When a camera turntable is mounted on a tripod, its steel base plate must not skid on the tripod's head. This part lies between them; 20,000 are needed a year, for indoor use.

Depths are measured down from the plate's underside, positions from the tripod screw's axis:

- threaded nut on the axis, 10 mm across, ending 2.3 mm down; the head must finally clamp against it
- three screw heads, 4.7 mm across and 1.4 high, 13.5 mm out at 30, 150 and 270 degrees
- four screw heads, 4.2 mm across, at (±21.5, ±13), which must stay reachable
- table surface, 2.7 mm down when the product stands on its own feet; this part must not touch it

The turntable can twist against the tripod with 0.2 N m before its clutch slips.

Grip and a little give are all that is asked, so this is a flat piece of EPDM, die-cut from self-adhesive sheet.

Its thickness follows from two faces. At 2.5 mm it stands 0.2 mm past the nut, so a tripod's head must squeeze it by 8 % before meeting metal. It also stays 0.2 mm off the table.

That squeeze sets the width. Gripped between two faces, a 40 mm disc with holes for the inner screw heads has 1100 mm² of solid EPDM at 60 Shore A and a stiffness of about 25 MPa, so 8 % would take 0.08 x 25 x 1100 = 2200 N. A screw tightened with 1 N m gives about 800 N, and the head would stop short of the nut. So the pad is a plain ring, 21 mm outside and 10.6 mm inside. Its 258 mm² at about 9.2 MPa take 0.08 x 9.2 x 258 = 190 N, and the head meets the nut.

The ring's outer edge lies 0.65 mm inside the three inner screw heads and 12.5 mm inside the four outer ones, so those come out without peeling it off. Its 10.6 mm hole clears the nut.

With friction of 0.5 at a mean radius of about 8 mm, holding 0.2 N m takes 0.2 / (0.5 x 0.008) = 50 N of clamping, which a hand-tightened screw gives easily. The 190 N that squeeze the ring hold 0.5 x 190 x 0.008 = 0.76 N m.

CAD program (build123d, mm):

```python
"""Tripod pad. It grips a tripod's head, which is meant to be drawn up against the nut's own face.

The origin lies on the tripod screw's axis, in the pad's lower face; z points up, and the plate's underside is at z = 2.5.
"""

from build123d import *

TRIPOD_PAD = (21, 2.5)  # it lies within the inner screw heads, and is narrow enough for a hand-tightened screw to squeeze
NUT_D = 10

with BuildPart() as pad:
    with BuildSketch():
        Circle(TRIPOD_PAD[0] / 2)
        Circle((NUT_D + 0.6) / 2, mode=Mode.SUBTRACT)
    extrude(amount=TRIPOD_PAD[1])

result = pad.part
```
